- Flexible strip that sweeps dust off the floor; three sit on a robot vacuum's roller, between rows of bristles.
- Datum: roller axis, 20 mm above the floor.
- Roller core: 22 mm in diameter, 140.8 mm long, with straight T-slots. Slot foot: 4 mm wide, radius 8.1 to 9.6 mm. Slot neck: 1.8 mm wide. End plugs close the slots.
- The housing's inside has a radius of 21.5 mm. Below, the blades pass through an opening in the guard, 142.4 mm long and 32 mm wide, centred under the roller; its upper edges lie 13 mm below the axis.
- 1,260 rpm, so 2.6 m/s at floor level. The roller unit rests on the floor with 2 N.
- Grit, hair and damp. It must be replaceable.
- 300,000 a year.

The section is the same along the whole length, so I extrude it in TPE and cut it to 140.8 mm. TPE bends over grit and springs back.

- A T-shaped foot, 3.8 mm wide and 1.3 mm thick, slides into the slot with 0.1 mm of play all round. It needs no glue, and the end plugs keep it in.
- The neck is 1.6 mm thick. Beyond radius 12 mm the blade tapers to 1 mm at the tip, so the bend spreads along the blade and does not gather at the slot.
- The tip reaches radius 20 mm: it touches a hard floor and clears the housing by 1.5 mm. The guard is nearer: the edges of its opening lie √(16² + 13²) = 20.6 mm from the axis, which leaves 0.6 mm.

The blade is straight, as the slot is. It meets the floor along its whole length at once, which is louder than a winding blade.

The part in FreeCAD (millimetres):

```python
"""Roller blade."""

import FreeCAD as App
import Part
from FreeCAD import Vector

ROLLER_R = 20
CORE_R = 11
ROLLER_X = (-76.5, 67.5)
SLOT_R = 8.2

PLUG_T = 1.6
CORE_L = ROLLER_X[1] - ROLLER_X[0] - 2 * PLUG_T


def blade_section():
    points = [
        # The T that holds a blade or a row of bristles in the core.
        (CORE_R + 1, 0.8),
        (SLOT_R + 1.3, 0.8),
        (SLOT_R + 1.3, 1.9),
        (SLOT_R, 1.9),
        (SLOT_R, -1.9),
        (SLOT_R + 1.3, -1.9),
        (SLOT_R + 1.3, -0.8),
        (CORE_R + 1, -0.8),
        (ROLLER_R, -0.5),
        (ROLLER_R, 0.5),
    ]
    return Part.Face(Part.makePolygon([Vector(x, y, 0) for x, y in [*points, points[0]]]))


outline = blade_section()
thickness = CORE_L

result = outline.extrude(Vector(0, 0, thickness))
Part.show(result)
```
